A folding drone arm is locked by a claw, which a hand-turned nut presses down and lifts again. Design that nut. Heights are along its stud, from the top of the spring it presses on.

- Stud: M6 x 1. A stop washer 7 mm across, held on the stud's end, has its underside at +6 mm; the nut must meet it after rising 5 mm.
- Disc spring: 18 mm outside, 9.2 mm bore, lying on the claw.
- Claw: bored 9.4 mm from -1.2 to -7.5 mm, and 11.5 mm below that. A snap ring 0.8 mm thick, for a 9 mm shaft, must sit there on the nut to lift the claw.
- A sprung ball of 2.5 mm in the claw, at -4.35 mm, must hold the nut against vibration.
- The stud's collar is at -11 mm, and the nut may sink 1.3 mm with wear.
- Fingers apply 0.8 N m; the nut presses with 750 N.
- Greased, outdoors. Four per aircraft, 1,200 a year.

Fingers must give 0.8 N m, so the nut has a horn reaching 23 mm from the axis: about 40 N at 20 mm. The horn's underside starts to rise 9 mm out, where the spring ends, and its tip stands 9.5 mm high for a finger to get under.

It is milled from 7075-T6, because the neck is thin. The neck is 9 mm across, with an 8.4 mm groove for the snap ring, and under its notches only 1.05 mm of metal remains round the M6 thread. It is 9.3 mm long, which leaves 0.4 mm above the stud's collar after 1.3 mm of wear.

Eight notches, 0.45 mm deep, run along the neck and give the ball a click every eighth of a turn. They are long enough to meet the ball as the parts settle.

A well 7.6 mm wide takes the 7 mm washer. Its floor is at +1 mm, so the nut rises exactly 5 mm. The thread is 10.3 mm long.

CAD program (CadQuery, mm):

```python
"""Lock lever. A nut with one horn, about the stud's axis z; its notched neck turns in the claw."""

import cadquery as cq

SMALL_BLEND = 3.2
WEDGE_FOOT = 22.2
CLAW_RESERVE = 1.3
LOCK_D = 6
CLAW_Y = (WEDGE_FOOT + CLAW_RESERVE, 37.5)
CLAW_ROOF = 31.2
DISC_SPRING = (18, 9.2, 1.2)  # DIN 2093 A 18, 1.4 high when free; a flat ring as high as it is under 750 N
LEVER_D, LEVER_HUB, LEVER_L, LEVER_W, LEVER_RISE, LEVER_T = 12, 6.5, 23, 5, 9.5, 3
LEVER_Y = CLAW_Y[1] + DISC_SPRING[2]
LEVER_NECK, LEVER_NECK_L, LEVER_WELL, LEVER_FLOOR = 9, 9.3, 7.6, 1
RING, RING_GROOVE, RING_PLAY = (10.4, 8.4, 0.8), 0.9, 0.3  # the snap ring by which the lever lifts the claw
RING_Y = CLAW_ROOF - RING_PLAY - RING[2]
NOTCHES, NOTCH_D, NOTCH_DEPTH, NOTCH_END = 8, 3, 0.45, -2.5  # the detent's notches round the lever's neck

NOTCH_CIRCLE = LEVER_NECK / 2 - NOTCH_DEPTH + NOTCH_D / 2

root, bend, tip = LEVER_D / 2 + 3, LEVER_D / 2 + 7, LEVER_L - LEVER_T / 2

side = (
    cq.Workplane("XZ")
    .polyline([
        (-LEVER_D, 0),
        (root, 0),
        (LEVER_L, LEVER_RISE - LEVER_T),
        (LEVER_L, LEVER_RISE),
        (tip - 1, LEVER_RISE),
        (bend, LEVER_HUB),
        (-LEVER_D, LEVER_HUB),
    ])
    .close()
    .extrude(LEVER_D, both=True)
    .edges(cq.selectors.NearestToPointSelector((bend, 0, LEVER_HUB)))
    .fillet(8)
    .edges("|Y")
    .edges(">X")
    .fillet(1.2)
)

neck = cq.Workplane("XY").circle(LEVER_NECK / 2).extrude(-LEVER_NECK_L)

notches = (
    cq.Workplane("XY", origin=(0, 0, NOTCH_END))
    .polarArray(NOTCH_CIRCLE, 0, 360, NOTCHES)
    .circle(NOTCH_D / 2)
    .extrude(-LEVER_NECK_L)
)

groove = (
    cq.Workplane("XY", origin=(0, 0, RING_Y - LEVER_Y))
    .circle(LEVER_D / 2)
    .circle(RING[1] / 2)
    .extrude(RING_GROOVE)
)

lever = (
    cq.Workplane("XY")
    .circle(LEVER_D / 2)
    .extrude(LEVER_RISE)
    .union(cq.Workplane("XY").box(LEVER_L, LEVER_W, LEVER_RISE, centered=(False, True, False)))
    .edges("|Z")
    .edges("<X")
    .fillet(SMALL_BLEND)
    .intersect(side)
    .union(neck)
    .cut(notches)
    .cut(groove)
    .copyWorkplane(cq.Workplane("XY", origin=(0, 0, LEVER_HUB)))
    .cboreHole(LOCK_D, LEVER_WELL, LEVER_HUB - LEVER_FLOOR)
)

result = lever
```
